Design the shaft that passes the drive from a lower to an upper belt pulley in a printer's bed feed. It stands upright in two ball bearings.

Heights are from the lower face of the lower bearing, in mm.

- Bearings 608: bore 8, at 0 to 7 and 10 to 17. Inner rings are 12.5 across; outer rings begin at about 13.
- Upper pulley: bore 8, from 18 to 43, on a loose 1 mm ring. Belt centre at 27, M4 set screw at 39.5.
- Lower pulley: bore 8, from -3 down to -23. Belt centre at -9.5, set screw at -19.5.
- Free height: -25 to 45.
- At a stall: 3.6 N m of torque, 490 N forward from the upper belt, 140 N rearward from the lower.
- The lower bearing goes on first, from above.
- 300 a year.

Bearings and pulleys all have an 8 mm bore, so strength has to come from the material. The worst section is at the upper bearing: 490 N x 13.5 mm = 6600 N mm gives 131 MPa in bending, and the torque adds 36 MPa of shear, together about 145 MPa. Stainless 303 yields at about 240 MPa and turns freely.

The shaft is turned from bar, and its bearing seats are ground. It is 66 mm long, flush with both hubs, which leaves 2 mm free at each end.

A collar, 10.5 mm across and 3 mm thick, fills the gap between lower pulley and lower bearing. It touches only the inner ring. Everything else goes on from the two ends.

Each end has a flat, 0.5 mm deep and 8 mm long, under its set screw. It keeps the pulley from slipping, and the screw's burr off the fit.

The model, in CadQuery:

```python
"""Jack shaft."""

import cadquery as cq

LEAD_IN = 0.5
SHAFT_D = 8
SHAFT_FLAT = 0.5
BELT_W = 10
WHEEL_HALF, HUB_L = 6.5, 7  # from the middle of the belt
WIDE_W = 15
WIDE_HALF = WHEEL_HALF + (WIDE_W - BELT_W) / 2
JACK_HOUSING_H = 17
SPACER_D = 10.5
JACK_COLLAR_H = 3
JACK_SPACER_H = 1


def turned(profile):
    """A body of revolution about z through (diameter, z)."""
    return (
        cq.Workplane("XZ")
        .polyline([(d / 2, z) for d, z in profile])
        .close()
        .revolve(360, (0, 0), (0, 1))
    )


JACK_ENDS = (-JACK_COLLAR_H - 2 * WHEEL_HALF - HUB_L, JACK_HOUSING_H + JACK_SPACER_H + 2 * WIDE_HALF + HUB_L)

(low, high), d, c = JACK_ENDS, SHAFT_D, LEAD_IN
shaft = turned([(0, low), (d - 2 * c, low), (d, low + c), (d, -JACK_COLLAR_H), (SPACER_D, -JACK_COLLAR_H), (SPACER_D, 0), (d, 0), (d, high - c), (d - 2 * c, high), (0, high)])
for z in (low, high - HUB_L - 1):
    flat = (
        cq.Workplane("XY", origin=(d / 2 - SHAFT_FLAT, 0, z))
        .box(d, 2 * d, HUB_L + 1, centered=(False, True, False))
    )
    shaft = shaft.cut(flat)

result = shaft
```
